A hand-set spool that takes up the finger cords of a body-powered prosthesis and holds its setting. Datum: wheel axis, z 0 at the wheel's lower face, mm.

- Lower bearing: 15.5 bore, from z 1.5 down to a floor at z −2.5.
- Spring: 6 diameter, standing on that floor, 8 long as fitted; it pushes the wheel up.
- Cover: 21.5 hole, its underside at z 5.5 and outside at z 11.8. Round the hole are 30 gaps, 1.4 wide and 2.4 deep, out to 25.4 diameter, open downward.
- Key: blade 3 thick, 12.8 wide, 7 long. It pushes the wheel down 2.5 at most, then turns it.
- Cords: two loops of 0.8 braid, so four ends, each with a 2.8 knot. They arrive between z 1.5 and 5.5 and pull 100 N together.
- One step may move at most 1.5 of cord.
- Sweat and dust; 200 needed yearly.

Thirty gaps and a 1.5 mm step limit the drum. At 10 mm diameter, with the cord on it, a click moves 1.13 mm (π × 10.8 / 30) and 100 N makes only 0.54 N m.

The drum sits between a 15 mm foot flange, which runs in the lower bearing, and a 21 mm head, which runs in the cover. Twenty-six dogs on the head share about 46 N. They are 2.4 mm high, so a 2.5 mm push just frees them. Square flanks hold the load; pointed ends steer the wheel into the nearest gap.

Four dogs are left out where the knot pockets open. Each cord end rises through a 1.2 mm hole beside the drum into a 2.8 mm radial pocket.

The spring sits in a 6.6 mm bore from below, leaving a 1.7 mm drum wall. The key slot is 3.4 × 14 mm and 3.5 mm deep. Printing PA12 makes the pockets, dogs and slot in one piece.

CAD program (FreeCAD, mm):

```python
"""Tension wheel. Spool for the finger cords. Its spring keeps its dogs in the shell's teeth until the key pushes it in."""

import math
import FreeCAD as App
import Part
from FreeCAD import Vector

GAP = 0.3
LEAD_IN = 0.3
CORD_D, CORD_HOLE, KNOT_D = 0.8, 1.2, 2.8
WHEEL_D = 21
WHEEL_FOOT = 29.5
WHEEL_TOP = 41.5
WHEEL_PUSH = 2.5
WHEEL_FLANGE_D, WHEEL_FLANGE_T, DRUM_D, DRUM_H = 15, 1.5, 10, 4
DOGS, DOG_D, DOG_W, DOG_H, DOG_POINT, TOOTH_POINT = 30, 25, 1, 1, 0.6, 0.8  # square flanks, pointed ends
KNOT_Z, KNOT_ANGLES = 8.4, (24, 156, 204, 336)  # pockets for the cords' knots
WHEEL_SPRING_D = 6
WHEEL_SPRING_L = 8
KEY_SLOT = (3.4, 14, 3.5)


def dogs(play=0):
    """The wheel's dogs, above the drum's top; with play, the gaps between the shell's teeth. Their points steer a wheel that is let go into the nearest click."""
    half, top = DOG_W / 2 + play, TOOTH_POINT + DOG_H + DOG_POINT
    foot = [(math.pi * DOG_D / DOGS / 2 + play / 2, 0), (half, TOOTH_POINT)] if play else [(half, 0)]
    flank = [*foot, (half, top - DOG_POINT * half / (DOG_W / 2))]
    angles = [angle for angle in range(0, 360, 360 // DOGS) if play or angle not in KNOT_ANGLES]
    outline = [*flank, (0, top), *[(-y, z) for y, z in flank[::-1]], flank[0]]
    profile = Part.Face(Part.makePolygon([Vector(DOG_D / 2 + play, y, z) for y, z in outline]))
    dog = profile.extrude(Vector(-((DOG_D - WHEEL_D) / 2 + 1), 0, 0))
    parts = [dog.rotated(Vector(0, 0, 0), Vector(0, 0, 1), angle) for angle in angles]
    return parts[0].multiFuse(parts[1:])


top = WHEEL_TOP - WHEEL_FOOT
drum = WHEEL_FLANGE_T + DRUM_H
points = [(KEY_SLOT[1] / 2 + 0.5, top), (0, top), (0, 0), (WHEEL_FLANGE_D / 2 - LEAD_IN, 0), (WHEEL_FLANGE_D / 2, LEAD_IN),
          (WHEEL_FLANGE_D / 2, WHEEL_FLANGE_T), (DRUM_D / 2, WHEEL_FLANGE_T), (DRUM_D / 2, drum), (WHEEL_D / 2, drum), (WHEEL_D / 2, top - 2.2)]
points = [Vector(x, 0, z) for x, z in points]

# the rounded shoulder leaves the flat top tangentially
start, end = points[0], points[-1]
dx, dz = end.x - start.x, start.z - end.z
radius = (dx**2 + dz**2) / (2 * dz)
turn = math.atan2(dx, radius - dz)
middle = start + Vector(radius * math.sin(turn / 2), 0, radius * (math.cos(turn / 2) - 1))
shoulder = Part.Arc(end, middle, start).toShape()

profile = Part.Face(Part.Wire(Part.makePolygon(points).Edges + [shoulder]))
part = profile.revolve(Vector(0, 0, 0), Vector(0, 0, 1), 360)
part = part.fuse(dogs().translated(Vector(0, 0, drum))).removeSplitter()

slot = Part.makeBox(*KEY_SLOT, Vector(-KEY_SLOT[0] / 2, -KEY_SLOT[1] / 2, top - KEY_SLOT[2]))
slot = slot.makeFillet(1, [e for e in slot.Edges if e.BoundBox.ZLength > KEY_SLOT[2] / 2])
part = part.cut(slot)
part = part.cut(Part.makeCylinder(WHEEL_SPRING_D / 2 + GAP, WHEEL_SPRING_L - WHEEL_PUSH))

hole = Part.makeCylinder(CORD_HOLE / 2, KNOT_Z - drum, Vector(DRUM_D / 2 + CORD_D, 0, drum))
pocket = Part.makeCylinder(KNOT_D / 2, WHEEL_D / 2)
pocket.Placement = App.Placement(Vector(DRUM_D / 2 + CORD_D - KNOT_D / 2, 0, KNOT_Z), App.Rotation(Vector(0, 1, 0), 90))
for cutter in (hole, pocket):
    part = part.cut([cutter.rotated(Vector(0, 0, 0), Vector(0, 0, 1), angle) for angle in KNOT_ANGLES])

result = part.removeSplitter()
Part.show(result)
```
